A thermoelectric cooler in a laboratory analyser must breathe room air, not the warm air inside the cabinet. Guide air from slots in the cabinet floor up to the cooler's fan.

Datum: x from the face of an upright steel wall, y from the fan's centre, z from the floor's top.
- Fan: 80 square, centred at x 42, underside at z 142, drawing upward.
- Inlet: seven slots, 6 x 60, spanning x 30 to 90 and y -45 to 45.
- The wall at x 0 runs past the whole fan and is higher than it. Its foot, 2 thick, lies on the floor as far as x 24.
- The floor has M4 nuts at x 112, y ±30.
- The outer side panel stands at x 144.
- No load but its own weight; the air may be damp. The duct must come out upward before the cooler is fitted.
- 300 a year.

The existing wall can serve as one side, so the duct needs only three. They are folded from one 2 mm DC01 sheet, laser cut and powder coated against damp.

The channel is 106 wide outside and reaches from x 4 to 98. Together with the wall it surrounds all seven slots and the fan's 80 mm frame. The 4 mm gap at the wall lets it drop in without scraping paint.

It ends at z 152, 10 above the fan's underside, and touches the fan only through soft foam, so little of the fan's vibration reaches the sheet. The outer side runs down to the floor and bends outward into a 24 mm foot with two 4.5 mm holes, where a screwdriver reaches them from above. The other two sides stop 6 above the floor, clear of the wall's foot.

A plain sheet that ended 5 below the fan, with no foam, would let the fan draw in more cabinet air than room air. Round the fan 96 x 102 - 80 x 80 = 3390 mm² would stay open, at the wall 2 x 4 x 131 = 1050 and above the floor another 1050: 5490 in all, against 2470 in the seven slots. About two thirds of the air would be warm.

So the three sides rise round the fan's frame, and soft closed-cell foam, bonded on after coating, closes the gaps. Inside the top it is 10 high, 12 thick on the two sides and 15 on the outer one. The gaps there are 11 and 14, so the fan squeezes it by 1 as it comes down. On the two sides this foam stands 5 past the sheet's edges, to touch the wall too. Below it, foam strips 15 wide and 3 thick, bonded inside the two sides, stand 5 past their edges at the wall and 7 past those at the floor. That leaves 2 mm open between fan and wall, 160 mm², and the cooling test must show whether it is acceptable. The model below is the sheet alone, without the foam.

The model, in build123d:

```python
"""Cooler duct. Leads fresh air from the floor's slots up to the cooler's fan.

The brief's datum lies at x 214, y -110, z 17 here.
The foam that seals it to fan, wall and floor is left out.
"""

from build123d import *

CUT = Mode.SUBTRACT
SHEET = 2  # all folded steel; the inside radius equals the thickness
M4 = 4.5


def grid(us, vs):
    return [(u, v) for u in us for v in vs]


def across(axis, start, end):
    return {"X": Plane.YZ.offset(start), "Y": Plane.XZ.offset(-end), "Z": Plane.XY.offset(start)}[axis]


def outline(corners):
    """A flat face through the corners; a third number rounds that corner."""
    with BuildSketch() as shape:
        area = sum(a[0] * b[1] - a[1] * b[0] for a, b in zip(corners, [*corners[1:], corners[0]]))
        Polygon(*[c[:2] for c in (corners if area > 0 else corners[::-1])], align=None)
        for u, v, r in (c for c in corners if len(c) > 2 and c[2]):
            fillet(shape.vertices().sort_by_distance((u, v, 0))[0], r)
    return shape.sketch


def prism(shape, axis, start, end, mode=Mode.ADD):
    plane = across(axis, start, end)
    extrude(plane * (outline(shape) if isinstance(shape, list) else shape), amount=end - start, dir=plane.z_dir, mode=mode)


def rod(d, start, end, at=((0, 0),), axis="Z", mode=Mode.ADD):
    with BuildSketch() as rounds:
        with Locations(*at):
            Circle(d / 2)
    prism(rounds.sketch, axis, start, end, mode)


def holes(d, start, end, at=((0, 0),), axis="Z"):
    rod(d, start, end, at, axis, CUT)


def folded(path, axis, start, end, t=SHEET):
    """A bent strip. The path is one of its faces; the metal lies to the left of it."""
    points = [Vector(*p) for p in path]
    ways = [(b - a).normalized() for a, b in zip(points, points[1:])]
    near, far = [], []
    for point, before, after in zip(points, [ways[0], *ways], [*ways, ways[-1]]):
        mitre = (before + after) / (1 + before.dot(after))
        other, bend = point + Vector(-mitre.Y, mitre.X) * t, round(before.cross(after).Z, 6)
        near.append((point.X, point.Y, bend and (2 * t if bend > 0 else t)))
        far.append((other.X, other.Y, bend and (t if bend > 0 else 2 * t)))
    prism(near + far[::-1], axis, start, end)


FLOOR = 15
FLOOR_TOP = FLOOR + SHEET
DUCT_XS, DUCT_YS, DUCT_TOP, DUCT_HOLES = (218, 312), (-163, -57), 169, grid([326], (-140, -80))  # the top laps 10 over the fan's frame, with foam between

(x0, x1), (y0, y1) = DUCT_XS, DUCT_YS
with BuildPart() as duct:
    folded([(x0, y0), (x1, y0), (x1, y1), (x0, y1)], "Z", FLOOR_TOP + 6, DUCT_TOP)
    folded([(x1 - SHEET, DUCT_TOP), (x1 - SHEET, FLOOR_TOP), (x1 + 24, FLOOR_TOP)], "Y", y0 + 6, y1 - 6)
    holes(M4, FLOOR_TOP, FLOOR_TOP + SHEET, DUCT_HOLES)

result = duct.part
```
